One part carries a mobile robot's electronics and backs its front switches. Datum: floor under the centre, y forward, mm.

- M6 posts, 124 high: (±165, −42), (±189, −178), (±171.5, 118), (±115, 192).
- On top: four drivers 44 × 100, two contactors 34 × 54, three modules 66 × 40, a controller 140 × 44, all M4; a scanner at (0, 260), M3 on a 50 square; cover posts, M6, at (±94, 254).
- A safety relay 45 × 101 × 120 on a DIN rail, 101 upright.
- M4 for arch tabs (±191, ±64) and a camera bracket (±39, 255).
- Front panel: two faces slanted 30°, backs 288 from the centre. Each has a 22 stop; 19 parts number three left, two right.
- Clear: lift, |x| < 116 to y 155; its hood, from 150 high, |x| < 131 for y −168 to 154, corners 60 round at the rear and 50 in front; its front lever, in the middle, seen from the side 36 across at y 135, 136 high, and 22 across at y 160, 76 high; battery, |x| < 110 behind y −170 and < 126 behind y −184; arches, |x| > 200 for |y| < 95; rocking wheel arms, |x| > 186 for |y| < 44, and their screw heads, |x| > 180 for |y| < 30.
- Cover inside: 200 high.
- Cables cross it and hang to the lift. 300 yearly.

Everything here is light, and all but the relay mounts on one level, so a single 3 mm sheet of 5052-H32 is laser-cut and bent. That alloy takes the 4 mm inside bends without cracking.

The outline is a U round the lift, open at the rear so that the battery can be lifted out. Drivers, contactors and modules stand along both limbs. At the front, two leaves bend down behind the slanted panel and share its switch holes, so a blow on a stop button goes into metal and not into the panel alone.

The relay is 101 mm tall, and only 200 − 127 = 73 mm is free above the tray. It therefore stands through a well, leaning 6°, on a tab bent up at the well's edge. A second tab at the rear has slots to tie the lift's cables.

The sheet is too thin for good threads, so the units' fixing holes take self-clinching nuts. An M4 nut asks 6.9 mm from its middle to the cut edge, or it bulges the edge, and this sets the outline in two places. The waist is at 178, 7 mm from the nut at (−171, −29) and 2 mm from the wheel arms' screw heads; at 177 the nut would be 0.9 mm short. The sides are at 198 beside the arch tabs, clear of the tabs' roots, and lean out ahead of them to 200 at y 120. That gives the nuts at (±192, 92) 7.1 mm, where a straight side would leave 6, and at y 95 it still clears the arches by 0.8 mm. Eight 22 mm holes with grommets pass the cables, and the cut edges are brushed.

CAD program (CadQuery, mm):

```python
"""Electronics tray. Carries the drivers, the contactors, the controller, the safety relay and the scanner; its two leaves back the fascia's switches. Its cut edges are brushed round."""

import math
import cadquery as cq

REAR_POSTS = [(s * x, y) for x, y in ((165, -42), (189, -178)) for s in (1, -1)]
LEDGE_POSTS = [(s * 94, 254) for s in (1, -1)]
ARCH_TAB = (191, 64)
PANEL_R = 290
FASCIA_WALL = 2
FASCIA_FLOOR = 293
FACET = 30
FRONT_STOP, BUTTONS, PORTS = (36, 97), [(-39.5, 104), (-5, 104), (-22, 80)], [(-43, 100), (-8, 100)]  # along the facet, height
STOP_HOLE, BUTTON_HOLE = 22.3, 19.2  # IEC 60947-5-1 cut-out; 19 mm panel parts
SCANNER_Y = 260
SCANNER_SCREW = 25
SEAT_X = 159
SEAT_Y = 107
SEAT_POST = 11
BUFFER_POSTS = [(s * 115, 192) for s in (1, -1)]
CHEEK_T = 25
TRAY_Z, TRAY_T, TRAY_BEND, TRAY_IN_X, TRAY_IN_Y, TRAY_OUT_X, TRAY_WAIST, FLANGE_FROM, FLANGE_TO = 124, 3, 4, 129, 160, 198, 178, -57, 53  # an M4 clinch nut asks 6.9 to the cut edge; the waist leaves 7
TRAY_WING, TRAY_CHEEK, TRAY_NECK = (208, -104), (211, 134), (118, 104)  # where the tray widens behind and ahead of the arches, and inward ahead of the links
DRIVER_X = 155
DRIVER_Y = (-110, 17)
DRIVER_SCREW = (16, 46)
MODULE_AT = {"converter": (163, 92), "io": (-163, 92), "switch": (-163, 159)}
MODULE_SCREW = 29
CONTACTOR_Y = -188
CONTACTOR_SCREW = 22
TRAY_END = -218
LOOP_Y = -163
TIE_TAB = (28, 160)
TIE_SLOT = (3, 6)
CONTROLLER_AT = (131, 166)
CONTROLLER_TURN = -20
CONTROLLER_SCREW = 77
RELAY_X, RELAY_Y, RELAY_Z, RELAY_LEAN, RELAY_TAB, RELAY_WELL = 43, 188, 144, 6, 164, (-92, 219)  # it stands through the tray, on a tab of that, and leans clear of the front lever
DIN_SCREW = 15
HANGER_SCREW = (39, 255)
GROMMETS, GROMMET_HOLE = [(s * x, y) for x, y in ((64, 246), (145, 125.5), (145, -46.5), (192, -150)) for s in (1, -1)], 22
TRAY_TOP = TRAY_Z + TRAY_T
CLEAR = {3: 3.4, 4: 4.5, 5: 5.5, 6: 6.6, 8: 9}
CLINCH = {3: (4.2, 6.3, 1.5), 4: (5.4, 7.9, 2), 6: (8.75, 11, 4)}
SIDES = (1, -1)


def ring_of(radius, count, start=0.0, about=(0, 0)):
    """Points evenly spaced on a circle."""
    angles = [math.radians(start + 360 * k / count) for k in range(count)]
    return [(about[0] + radius * math.cos(a), about[1] + radius * math.sin(a)) for a in angles]


def corners(dx, dy, about=(0, 0)):
    """The four corners of a rectangle, given by its half sizes."""
    return [(about[0] + sx * dx, about[1] + sy * dy) for sx in SIDES for sy in SIDES]


def facet(side, reach):
    """A slanted face of the fascia: x runs outward along it and y up."""
    s, c = math.sin(math.radians(FACET)), math.cos(math.radians(FACET))
    return cq.Plane(origin=(side * reach * s, reach * c, 0), xDir=(side * c, -s, 0), normal=(-s, -side * c, 0))


ARCH_TABS = corners(*ARCH_TAB)
FRONT_POSTS = [(s * (SEAT_X + CHEEK_T / 2), SEAT_Y + SEAT_POST) for s in SIDES]
TRAY_POSTS = REAR_POSTS + FRONT_POSTS
DRIVER_AT = [(s * DRIVER_X, y) for s in SIDES for y in DRIVER_Y]
UNIT_SCREWS = [(x + s * DRIVER_SCREW[0], y + s * DRIVER_SCREW[1]) for x, y in DRIVER_AT for s in SIDES]
UNIT_SCREWS += [(x + s * MODULE_SCREW, y) for x, y in MODULE_AT.values() for s in SIDES] + corners(DRIVER_X, CONTACTOR_SCREW, (0, CONTACTOR_Y))
UNIT_SCREWS += ring_of(CONTROLLER_SCREW, 2, CONTROLLER_TURN, CONTROLLER_AT)
SCANNER_SCREWS = corners(SCANNER_SCREW, SCANNER_SCREW, (0, SCANNER_Y))
HANGER_SCREWS = [(s * HANGER_SCREW[0], HANGER_SCREW[1]) for s in SIDES]


def rounded(points):
    """A polygon from (x, y) or (x, y, corner radius)."""
    outline = cq.Sketch().polygon([p[:2] for p in [*points, points[0]]])
    for x, y, radius in (p for p in points if len(p) == 3):
        outline = outline.vertices(cq.selectors.NearestToPointSelector((x, y, 0))).fillet(radius).reset()
    return outline


def both_sides(half):
    """A symmetric list of corners from its right half."""
    return half + [(-p[0], *p[1:]) for p in reversed(half)]


def quarter_bend(thickness, radius, start, end):
    """A sheet's bend that leaves y = 0 toward +y and turns down; the sheet's underside is z = 0."""
    outer, diagonal = radius + thickness, math.sqrt(0.5)
    return (
        cq.Workplane("YZ", origin=(start, 0, -radius))
        .moveTo(0, outer)
        .threePointArc((outer * diagonal, outer * diagonal), (outer, 0))
        .lineTo(radius, 0)
        .threePointArc((radius * diagonal, radius * diagonal), (0, radius))
        .close()
        .extrude(end - start)
    )


def panel_holes(side):
    """(along the facet, height, diameter): buttons on the left, service ports on the right."""
    return [(*FRONT_STOP, STOP_HOLE), *((*p, BUTTON_HOLE) for p in (PORTS if side > 0 else BUTTONS))]


def tray_outline():
    start, end = [facet(1, PANEL_R - FASCIA_WALL - TRAY_T - TRAY_BEND).toWorldCoords((t, 0, 0)) for t in (FLANGE_TO, FLANGE_FROM)]
    nose, root = FASCIA_FLOOR - FASCIA_WALL - 1, RELAY_X + TRAY_T + TRAY_BEND
    (wing_x, wing_y), (cheek_x, cheek_y), (neck_x, neck_y), (well_x, well_y) = TRAY_WING, TRAY_CHEEK, TRAY_NECK, RELAY_WELL
    sides = both_sides([(neck_x, TRAY_IN_Y, 12), (neck_x, neck_y, 20), (TRAY_IN_X, neck_y - 24, 20), (TRAY_IN_X, TRAY_END, 8), (wing_x, TRAY_END, 20), (wing_x, wing_y, 8), (TRAY_OUT_X, wing_y + 10, 8),
                        (TRAY_OUT_X, -56, 4), (TRAY_WAIST, -48, 16), (TRAY_WAIST, 48, 16), (TRAY_OUT_X, 56, 4), (TRAY_OUT_X + 2, cheek_y - 14, 8), (cheek_x, cheek_y, 8), (cheek_x, cheek_y + 16, 8),  # the side leans out past the modules' outer nuts
                        (TRAY_OUT_X, 190, 8), (start.x, start.y), (end.x, end.y), (end.x - 14, end.y, 6), (40, nose, 6)])
    return (
        rounded([*sides, (well_x, TRAY_IN_Y, 6), (well_x, well_y, 6), (root, well_y, 1.5), (root, TRAY_IN_Y)])
        .push(TRAY_POSTS + BUFFER_POSTS)
        .circle(CLEAR[6] / 2, mode="s")
        .reset()
        .push(GROMMETS)
        .circle(GROMMET_HOLE / 2, mode="s")
        .reset()
    )


def tray_flange(side):
    """The leaf behind a facet of the fascia, along it and up."""
    top = TRAY_Z - TRAY_BEND
    outline = rounded([(FLANGE_FROM, top), (FLANGE_FROM, 89, 3), (-37, 66, 3), (-5, 66, 3), (FLANGE_TO, 84, 3), (FLANGE_TO, top)] if side < 0 else [(FLANGE_FROM, top), (FLANGE_FROM, 84, 3), (FLANGE_TO, 82, 3), (FLANGE_TO, top)])
    for along, z, d in panel_holes(side):
        outline = outline.push([(along, z)]).circle(d / 2, mode="s").reset()
    return outline


def tie_tab():
    """In y and z, with the slots of a cable tie."""
    (width, top), start = TIE_TAB, TRAY_TOP + TRAY_BEND
    slot = cq.Workplane("XY").rect(TIE_SLOT[0] - 2, TIE_SLOT[1] - 2).offset2D(1).val()
    return (
        rounded([(LOOP_Y + y, *rest) for y, *rest in both_sides([(width / 2, start), (width / 2, top, 3)])])
        .push([(LOOP_Y + s * width / 4, top - 10) for s in SIDES])
        .face(slot, mode="s")
        .reset()
    )


def relay_tab():
    """In y and z, with the holes for the rail's nuts."""
    half = RELAY_Y - TRAY_IN_Y
    return (
        rounded([(RELAY_Y + y, *rest) for y, *rest in both_sides([(half, TRAY_TOP + TRAY_BEND), (half, RELAY_TAB, 3)])])
        .push(ring_of(DIN_SCREW, 2, RELAY_LEAN, (RELAY_Y, RELAY_Z)))
        .circle(CLINCH[4][0] / 2, mode="s")
        .reset()
    )


TRAY_TABS = [(tie_tab, TRAY_IN_X, LOOP_Y, TIE_TAB[0] / 2), (relay_tab, RELAY_X + TRAY_T + TRAY_BEND, RELAY_Y, RELAY_Y - TRAY_IN_Y)]  # outline, where its bend starts, middle, half width
TRAY_NUTS = {6: LEDGE_POSTS, 4: UNIT_SCREWS + ARCH_TABS + HANGER_SCREWS, 3: SCANNER_SCREWS}

back = PANEL_R - FASCIA_WALL - TRAY_T
part = cq.Workplane("XY", origin=(0, 0, TRAY_Z)).placeSketch(tray_outline()).extrude(TRAY_T)
for s in SIDES:
    bend = (
        quarter_bend(TRAY_T, TRAY_BEND, *sorted((s * FLANGE_FROM, s * FLANGE_TO)))
        .translate((0, back - TRAY_BEND, TRAY_Z))
        .rotate((0, 0, 0), (0, 0, 1), -s * FACET)
    )
    flange = cq.Workplane(facet(s, back)).placeSketch(tray_flange(s)).extrude(-s * TRAY_T)
    part = part.union(bend).union(flange)
for outline, x, y, half in TRAY_TABS:
    bend = (
        quarter_bend(TRAY_T, TRAY_BEND, -half, half)
        .rotate((0, 0, 0), (0, 1, 0), 180)
        .rotate((0, 0, 0), (0, 0, 1), 90)
        .translate((x, y, TRAY_TOP))
    )
    tab = cq.Workplane("YZ", origin=(x - TRAY_BEND, 0, 0)).placeSketch(outline()).extrude(-TRAY_T)
    part = part.union(bend).union(tab)
for d, places in TRAY_NUTS.items():
    part = part.copyWorkplane(cq.Workplane("XY", origin=(0, 0, TRAY_TOP))).pushPoints(places).hole(CLINCH[d][0], TRAY_T)

result = part
```
